Wanted: the tube that joins a robot's elbow to its wrist, and reaches with it through machine doors into coolant.

At the root it meets a steel hub, 142 mm across, with a 104 mm bore 4.5 deep and twenty-four M6 threads on 125. On the floor of that bore stand twelve screw heads, 8 mm high and within 75 mm across. The front face is 524 mm ahead of the root face. There the wrist has a 52 mm bore, eight M8 threads at (±45, ±32) and (±32, ±45) from the axis, and two 8 mm dowels standing 45 above and below it. The tube's end must also hold the ball bearing in the wrist's bore, whose shim lies 4 mm deep. A 32 mm shaft turns inside along the axis.

In an emergency stop, bending grows from 1,200 N m at the front face to 2,400 at the root. Each kilogram here costs the shoulder motor torque. Keep within 120 mm of the axis. Users want to bolt hoses along the top. We build 400 robots a year, one each.

Bending in every direction and a shaft through the middle ask for a round tube, and the torque at the shoulder asks for light metal. I cast it in A356 sand moulds, lying round a single core, and turn both ends.

The tube tapers as the bending does, from 103 mm outside at the root to 70 mm just behind the collar, with walls of about 8 to 10 mm. That narrow place is the critical one: about 1,300 N m over 24.5 cm³ gives 53 MPa. The bore shrinks from 84 to 44 mm and stays 6 mm clear of the shaft.

Turned spigots of 104 and 52 mm centre it on hub and wrist. The front one is 4 mm long and holds the wrist's bearing. Plain faces would let coolant creep past the spigots, which have 0.04 mm of play, to the bearing and the shaft. So each face has a turned groove for an NBR O-ring, inside the screws: 108 x 2 mm at the root and 60 x 2 mm at the front. The grooves are 1.6 mm deep, which squeezes the 2 mm cords by 0.4 mm, a fifth. A smear of grease keeps the rings in place at assembly. The front ends in an octagonal collar, 110 mm across flats, just large enough for the eight M8 screws. Its two dowel holes are reamed 0.03 mm over, so that it slides on. Two bosses with M8 threads on top carry the hoses.

The part in FreeCAD (millimetres):

```python
"""Forearm, along +X with its top toward +Z. The root face stands at x = 267 and the front face at x = 791."""

import math
import FreeCAD as App
import Part
from FreeCAD import Vector

ACROSS = {"X": (Vector(1, 0, 0), Vector(0, 1, 0), Vector(0, 0, 1)), "Z": (Vector(0, 0, 1), Vector(1, 0, 0), Vector(0, 1, 0))}
PITCH = {3: 0.5, 4: 0.7, 5: 0.8, 6: 1, 8: 1.25, 10: 1.5, 12: 1.75}
CLEARANCE = {3: 3.4, 4: 4.5, 5: 5.5, 6: 6.6, 8: 9, 10: 11, 12: 13.5}


class Holes:
    """Like holes in the face that looks toward `out` at height `at`."""

    def __init__(self, out, at, points, d, depth, thread=0, thread_depth=0):
        self.out = out
        self.at = at
        self.points = points
        self.d = d
        self.depth = depth
        self.thread = thread
        self.thread_depth = thread_depth


def polar(radius, angle):
    return radius * math.cos(math.radians(angle)), radius * math.sin(math.radians(angle))


def ring(diameter, count, first=0):
    return tuple(polar(diameter / 2, first + 360 * k / count) for k in range(count))


def fourfold(u, v):
    return tuple((a * u, b * v) for a, b in ((1, 1), (-1, 1), (-1, -1), (1, -1)))


def tapped(out, at, points, size, depth):
    return Holes(out, at, points, round(size - PITCH[size] + 0.01, 1), depth + 3 * PITCH[size], size, depth)


def clear(out, at, points, size, depth):
    return Holes(out, at, points, CLEARANCE[size], depth)


def reamed(out, at, points, d, depth):
    return Holes(out, at, points, d, depth)


SLIP = 0.04
PIN_SLIP = 0.03
EDGE_BREAK = 0.4  # off a cut edge that a hand meets
CORD, GROOVE_WIDTH, GROOVE_DEPTH = 2, 2.7, 1.6  # O-rings
ROOT_O_RING, NECK_O_RING = 108, 60  # their bores; they keep coolant out of the end joints
ROOT_X = 267
ROOT_FACE = 279
COLLAR_X = 768
SPLIT_X = 791
ROOT_R, ROOT_SPIGOT, ROOT_RELIEF, ROOT_BOLTS = 71, 104, 113, ring(125, 24, 7.5)
TUBE = [(51.5, ROOT_FACE + 2, 4), (51.5, 352), (50, 354), (46.5, 668, 200), (34.5, 750, 20), (42, COLLAR_X - 0.5)]
TUBE_ROOM = [(42, 250), (42, 354), (38, 664, 150), (22, 770, 40), (22, 805)]
TUBE_BOSSES, TUBE_BOSS_TOP = (402, 622), 66
COLLAR_HALF, COLLAR_FLAT, COLLAR_SEAT, COLLAR_BEVEL, COLLAR_RING, NECK_BORE = 55, 38, COLLAR_X + 2, 3, 94, 52
COLLAR_BOLTS, COLLAR_DOWEL = fourfold(45, 32) + fourfold(32, 45), ring(90, 2, 90)  # the screws carry 990 N m of twist by friction alone
FOREARM_ROOT_HOLES = clear("-X", ROOT_X, ROOT_BOLTS, 6, 14)
FOREARM_COLLAR_HOLES = clear("+X", SPLIT_X, COLLAR_BOLTS, 8, 22)
FOREARM_DOWEL = reamed("+X", SPLIT_X, COLLAR_DOWEL, 8 + PIN_SLIP, 12)
FOREARM_BOSS_TAPS = tapped("+Z", TUBE_BOSS_TOP, [(x, 0) for x in TUBE_BOSSES], 8, 11)


def spot(out, at=0, u=0, v=0, turn=0):
    """A place whose Z looks toward `out`."""
    along, first, second = ACROSS[out[-1]]
    way = along * (-1 if out[0] == "-" else 1)
    rotation = App.Rotation(first, way.cross(first), way, "ZXY") * App.Rotation(Vector(0, 0, 1), turn)
    return App.Placement(along * at + first * u + second * v, rotation)


def outline(corners):
    """A face in XY through corners (u, v) or (u, v, radius)."""
    points = [Vector(corner[0], corner[1], 0) for corner in corners]
    count = len(points)
    bends = []  # start, middle and end of each corner
    for k, corner in enumerate(corners):
        here = points[k]
        if len(corner) < 3:
            bends.append((here, None, here))
            continue
        radius = corner[2]
        back = (points[k - 1] - here).normalize()
        on = (points[(k + 1) % count] - here).normalize()
        half = back.getAngle(on) / 2
        reach = radius / math.tan(half)
        middle = here + (back + on).normalize() * (radius / math.sin(half) - radius)
        bends.append((here + back * reach, middle, here + on * reach))
    edges = []
    for k, (start, middle, end) in enumerate(bends):
        if middle is not None:
            edges.append(Part.Arc(start, middle, end).toShape())
        edges.append(Part.LineSegment(end, bends[(k + 1) % count][0]).toShape())
    return Part.Face(Part.Wire(edges))


def spun(axis, profile, centre=(0, 0)):
    """Revolves a profile of (radius, height) or (radius, height, corner) about an axis."""
    face = outline(profile).rotated(Vector(0, 0, 0), Vector(1, 0, 0), 90)
    solid = face.revolve(Vector(0, 0, 0), Vector(0, 0, 1), 360)
    return solid.transformed(spot("+" + axis, 0, *centre, turn=7).toMatrix())


def rod(axis, start, end, d, bore=0):
    return spun(axis, [(bore / 2, start), (d / 2, start), (d / 2, end), (bore / 2, end)])


def drill(shape, *groups):
    """Cuts holes with their threads and drill points."""
    cuts = []
    for holes in groups:
        r, mouth = holes.d / 2, max(holes.thread, holes.d) / 2
        wall = [(mouth, 0.5)]
        if holes.thread:
            wall += [(mouth, -holes.thread_depth), (r, -holes.thread_depth)]
        wall.append((r, -holes.depth))
        tip = -holes.depth - r / math.tan(math.radians(59))
        tool = spun("Z", [(0, wall[0][1]), *wall, (0, tip)])
        cuts += [tool.transformed(spot(holes.out, holes.at, *at).toMatrix()) for at in holes.points]
    return shape.cut(cuts)


def ring_groove(inner, z, way, axis="Z"):
    """The groove of an O-ring in the face at z, whose metal lies toward `way`."""
    return rod(axis, z, z + way * GROOVE_DEPTH, inner + CORD + GROOVE_WIDTH, bore=inner + CORD - GROOVE_WIDTH)


def octagon(half, flat, corner):
    """A square with cut corners, in (y, z); its upright sides lean in from the parting at z = 0."""
    side = [(half - 0.8, -flat, corner), (half, 0), (half - 0.8, flat, corner), (flat, half, corner), (-flat, half, corner)]
    return side + [(-u, -v, *rest) for u, v, *rest in side]


def collar(face, back):
    """The octagonal collar, from its front face to its back."""
    profile = outline(octagon(COLLAR_HALF, COLLAR_FLAT, 4)).transformed(spot("+X", back).toMatrix())
    return profile.extrude(Vector(face - back, 0, 0))


def forearm_outside():
    flange = collar(SPLIT_X + COLLAR_SEAT - COLLAR_X, COLLAR_X)
    rims = [e for e in flange.Edges if e.BoundBox.XLength < 0.01]
    flange = flange.makeChamfer(COLLAR_BEVEL, rims)  # cast, so that facing leaves broken edges
    flange = flange.fuse(rod("X", SPLIT_X, SPLIT_X + 4, NECK_BORE + 6)).removeSplitter()
    forearm = spun("X", [(0, ROOT_X - 4), (ROOT_R, ROOT_X - 4), (ROOT_R, ROOT_FACE + 2),
                         *TUBE, (42, COLLAR_X + 5), (0, COLLAR_X + 5)])
    forearm = forearm.fuse(flange)
    for x in TUBE_BOSSES:
        forearm = forearm.fuse(spun("Z", [(0, 40), (13, 40), (11, TUBE_BOSS_TOP, 3), (0, TUBE_BOSS_TOP)], (x, 0)))
    return forearm.removeSplitter()


def forearm_rooms():
    return spun("X", [(0, TUBE_ROOM[0][1]), *TUBE_ROOM, (0, TUBE_ROOM[-1][1])])


forearm = forearm_outside().cut(forearm_rooms())
for face, d, way in ((ROOT_X, ROOT_SPIGOT, -1), (SPLIT_X, NECK_BORE, 1)):
    r = (d - SLIP) / 2
    forearm = forearm.cut(spun("X", [(r, face), (80, face), (80, face + 5 * way), (r - 1.5, face + 5 * way), (r, face + 3.5 * way)]))
for face, d, way in ((ROOT_FACE, ROOT_RELIEF, 1), (COLLAR_SEAT, COLLAR_RING, -1)):  # faces under the screw heads
    forearm = forearm.cut(rod("X", face, face + 4 * way, 160, bore=d))
for face, way in ((ROOT_X, 1), (ROOT_FACE, -1)):  # edges of the root flange
    forearm = forearm.cut(spun("X", [(ROOT_R - EDGE_BREAK, face), (ROOT_R + 1, face), (ROOT_R + 1, face + (1 + EDGE_BREAK) * way)]))
forearm = forearm.cut(ring_groove(ROOT_O_RING, ROOT_X, 1, "X"))
forearm = forearm.cut(ring_groove(NECK_O_RING, SPLIT_X, -1, "X"))
forearm = forearm.removeSplitter()
forearm = drill(forearm, FOREARM_ROOT_HOLES, FOREARM_COLLAR_HOLES, FOREARM_DOWEL, FOREARM_BOSS_TAPS)

result = forearm
Part.show(result)
```
